- Holds a robot elbow's motor winding, upper rotor bearing and brake in line. Datum: the rim plate under it, z up, mm.
- It stands in a 70 bore. On the plate are twelve screw heads, 5.5 across and 3 high, on a 62 circle, and M2.5 threads on a 65 circle at 75, 195 and 315 degrees.
- Stator: 60 diameter, z 3.5 to 17.5; end winding 45 to 55 diameter, up to z 22.5; leads at 30 degrees.
- Bearing: 12 x 18 x 4 at z 18.5.
- Brake: 36 diameter, seated at z 23.5, M2.5 screws on a 29 circle at 30, 150 and 270 degrees.
- Above: a ring-shaped board, M2.5 on a 44 circle at 90, 210 and 330; the joint's cap, M3 on a 62 circle at 105, 225 and 345, reaching down to z 34.2.
- Four wires of up to 2 mm pass outside at 30 degrees, from above down to a 12 mm hole in the housing's wall, centred at z 16.7.
- Torque 2 N m; winding heat; 400 a year.

Stator, bearing and brake must share one axis, so I turn their seats in one piece. Aluminium 6061 leads the winding's heat to the housing.

The outside, 69.97 mm, centres in the 70 mm bore. A skirt of 68 mm inside diameter stands round the reducer's screw heads, which reach 67.5 mm. The stator's bore is 60.05 mm, for bonding.

The bearing sits in a 41 mm boss that hangs inside the end winding, 2 mm clear of it. Motor and bearing thus share the same length. The brake drops 2.5 mm into a recess in the top, at z 26.

For the wires I mill a flat 31.4 mm from the axis, which leaves 3.6 mm to the housing and 1.4 mm of wall outside the stator. Three equal flats also save weight. They start at z 6.5, so the skirt stays whole. A 5 mm hole brings the motor's leads up to the board.

The part in build123d (millimetres):

```python
"""Elbow motor can. z = 0 is the face of the joint's output bearing; the rim plate, the brief's datum, lies at z = 46.3."""

from math import cos, radians, sin
from typing import NamedTuple
from build123d import *

LINK1_X = 54
ELBOW_X = 111


class Drive(NamedTuple):
    """Strain-wave joint."""
    drum: float
    bearing: tuple
    spline: float
    spline_w: float
    pcd: float
    screw: float
    cup: float
    cup_l: float
    boss: float
    boss_pcd: float
    stator: float
    stack: float
    can_pcd: float
    rotor: float
    rotor_bore: float
    tube_z: float

    seat = property(lambda j: BOSS_Z + j.cup_l)
    spline_top = property(lambda j: j.seat + j.spline_w)
    rim_top = property(lambda j: j.spline_top + RIM_T)
    stack_z = property(lambda j: j.rim_top + j.screw + 0.5)
    stack_top = property(lambda j: j.stack_z + j.stack)
    coil_end = property(lambda j: j.stack_top + OVERHANG)
    can_end = property(lambda j: j.coil_end + 3.5)
    brake_z = property(lambda j: j.stack_top + 6)
    shield_top = property(lambda j: j.brake_z + BRAKE_T + SHIELD_T)
    duct_end = property(lambda j: j.shield_top + 2.5)
    drum_end = property(lambda j: j.can_end + 13.2)
    cap_end = property(lambda j: j.drum_end + 7)
    reach = property(lambda j: j.drum / 2 + 4)
    dowels = property(lambda j: ring_of(j.boss_pcd, 4))


ELBOW = Drive(80, (30, 55), 70, 7.5, 62, 3, 50.8, 21.3, 32, 24, 60, 14, 65, 41.8, 33, ELBOW_X - LINK1_X)  # with a size 20 reducer
BOSS_Z = 13
RIM_T = 4.5
OVERHANG = 5
CAN_BOSS_D = 41
BRAKE_D = 36
BRAKE_T = 11
BRAKE_PCD = 29
SHIELD_T = 3
RING_BOARD_PCD = 44
LEAD_ANGLE = 30
PITCH = {2: 0.4, 2.5: 0.45, 3: 0.5, 4: 0.7, 5: 0.8, 6: 1}
CLEARANCE = {2: 2.4, 2.5: 2.9, 3: 3.4, 4: 4.5, 5: 5.5, 6: 6.6}
HIGH = (Align.CENTER, Align.CENTER, Align.MAX)


def polar(r, angle):
    return r * cos(radians(angle)), r * sin(radians(angle))


def ring_of(pcd, count, start=0):
    return [polar(pcd / 2, start + 360 * k / count) for k in range(count)]


def seats(normal, at, points=((0, 0),)):
    """Places on the face that looks along normal ("+x" ... "-z"); points are the two other coordinates, and z points out of the face."""
    axis = "xyz".index(normal[1])
    turn = {"+x": (0, 90, 0), "-x": (0, -90, 0), "+y": (-90, 0, 0), "-y": (90, 0, 0), "+z": (0, 0, 0), "-z": (180, 0, 0)}[normal]
    return [Location((*p[:axis], at, *p[axis:]), turn) for p in points]


def outline(points, plane=Plane.XY):
    """A polygon; a third number rounds that corner, or chamfers it if negative."""
    with BuildSketch(plane) as sketch:
        Polygon(*[p[:2] for p in points], align=None)
        for x, y, size in (p for p in points if len(p) > 2):
            corner = sketch.vertices().sort_by_distance((x, y, 0))[0]
            fillet(corner, size) if size > 0 else chamfer(corner, -size)
    return sketch.sketch


def turned(*points, mode=Mode.ADD):
    """Revolves (diameter, z) points about Z."""
    revolve(outline([(p[0] / 2, *p[1:]) for p in points], Plane.XZ), Axis.Z, mode=mode)


def drill(where, d, depth, lead=0):
    with Locations(*where):
        Cylinder(d / 2, depth, align=HIGH, mode=Mode.SUBTRACT)
        if lead:
            Cone(d / 2, d / 2 + lead, lead, align=HIGH, mode=Mode.SUBTRACT)


def tap(where, m, depth):
    """A blind thread, with the tap drill three pitches deeper."""
    drill(where, m, depth)
    drill(where, round(m - PITCH[m], 2), depth + 3 * PITCH[m])


def cap_screws(j):
    return ring_of(j.pcd, 3, 105)


def can_screws(j):
    return ring_of(j.can_pcd, 3, 75)


def lead_hole(j):
    return polar(j.stator / 2 - 4.5, LEAD_ANGLE)


j = ELBOW

outside, ceiling, bearing = j.spline - 0.03, j.coil_end + 0.5, j.stack_top + 1
with BuildPart() as can:
    turned((j.spline - 2, j.rim_top), (outside, j.rim_top, -0.3), (outside, j.can_end), (BRAKE_D + 0.1, j.can_end, -0.3), (BRAKE_D + 0.1, j.brake_z), (16, j.brake_z), (16, bearing + 4),
           (18.02, bearing + 4), (18.02, bearing, -0.5), (CAN_BOSS_D, bearing), (CAN_BOSS_D, ceiling), (j.stator - 2.4, ceiling), (j.stator - 2.4, j.stack_top), (j.stator + 0.05, j.stack_top),
           (j.stator + 0.05, j.stack_z, -0.4), (j.spline - 2, j.stack_z))
    with Locations((0, 0, j.stack_z + 3)):
        with PolarLocations(j.stator / 2 + 1.4, 3, LEAD_ANGLE):
            Box(10, 50, 40, align=(Align.MIN, Align.CENTER, Align.MIN), mode=Mode.SUBTRACT)
    drill(seats("+z", j.can_end, can_screws(j)), CLEARANCE[2.5], j.can_end - j.stack_z)
    tap(seats("+z", j.can_end, cap_screws(j)), 3, 5.6)
    drill(seats("+z", j.brake_z, ring_of(BRAKE_PCD, 3, 30)), 2.5, j.brake_z - bearing)
    drill(seats("+z", j.can_end, ring_of(RING_BOARD_PCD, 3, 90)), 2.5, j.can_end - ceiling)
    drill(seats("+z", j.can_end, [lead_hole(j)]), 5, j.can_end - ceiling)

result = can.part
```
